Four radiators lie one on top of another for transport. One tie should keep the layers in line while the stack is handled. Friction and the lorry's lashings take the road loads, and nobody lifts by this tie.

- Each radiator offers one lug with a 20 mm hole for an M16 bolt. Taking the lowest hole as zero, they lie at 0, 556, 1,112 and 1,668 mm up a vertical line.
- The stack settles on soft packing, so any hole may be 5 mm out of place.
- A rubber washer, 60 mm across, lies between the tie and each lug.
- The stack reaches from 264 mm below the lowest hole to 264 mm above the highest, and the tie must stay within it.
- Hands will touch it.
- 500 a year.

At 500 a year no tooling is worth buying, so this is a length of stock flat bar, 50 × 5 mm S235, sawn, drilled and painted.

The four holes are at the 556 mm pitch. They are 22 mm in diameter: an M16 bolt has 3 mm of play to one side here and 2 mm in the lug, which together take up the 5 mm of error.

Beside a hole, 28 × 5 = 140 mm² is left, which yields only at about 33 kN of pull along the bar. A layer that slides out of line bends the bar instead. If the top radiator slides across the bar's width, the bar yields at the next hole down at 1,906 mm³ × 235 MPa / 556 mm, about 0.8 kN. If it slides square to the bar's face, 117 mm³ is left to bend, and about 50 N is enough. So the bar withstands a light shove edgewise, but square to its face only friction keeps the layers in line. Keep the stack level while it is handled, and band it round first if it must tilt.

The bar is 1,920 mm long. It starts 65 mm below the lowest hole and ends 187 mm above the highest, inside the stack at both ends. I choose round-edged bar and break the sawn ends by 0.4 mm, as people will handle it.

The part in OpenSCAD (millimetres):

```openscad
// Strap. Along x from its lowest hole.

$fn = 96;

WIDTH = 520;
RADIATORS = 4;
SLEEVE_D = 38;
SLEEVE_SQUEEZE = 1;
STACK_PITCH = WIDTH + SLEEVE_D - 2 * SLEEVE_SQUEEZE;
STRAP_W = 50;
STRAP_T = 5;
STRAP_L = 1920;
STRAP_FOOT = 65;
STRAP_R = 1;  // round-edged flat bar, its sawn ends broken
STRAP_CHAMFER = 0.4;
STRAP_HOLE = 22;  // with the lug's eye, takes up 5 mm of error in the stack
eps = 0.1;

module section(inset = 0) {
    translate([0, STRAP_T / 2])
        offset(r = STRAP_R - inset)
            square([STRAP_W - 2 * STRAP_R, STRAP_T - 2 * STRAP_R], center = true);
}

module bar() {
    translate([-STRAP_FOOT, 0, 0])
        rotate([90, 0, 90])
            hull() {
                linear_extrude(STRAP_L)
                    section(STRAP_CHAMFER);
                translate([0, 0, STRAP_CHAMFER])
                    linear_extrude(STRAP_L - 2 * STRAP_CHAMFER)
                        section();
            }
}

module strap() {
    difference() {
        bar();
        for (i = [0 : RADIATORS - 1])
            translate([i * STACK_PITCH, 0, -eps])
                cylinder(d = STRAP_HOLE, h = STRAP_T + 2 * eps);
    }
}

strap();
```
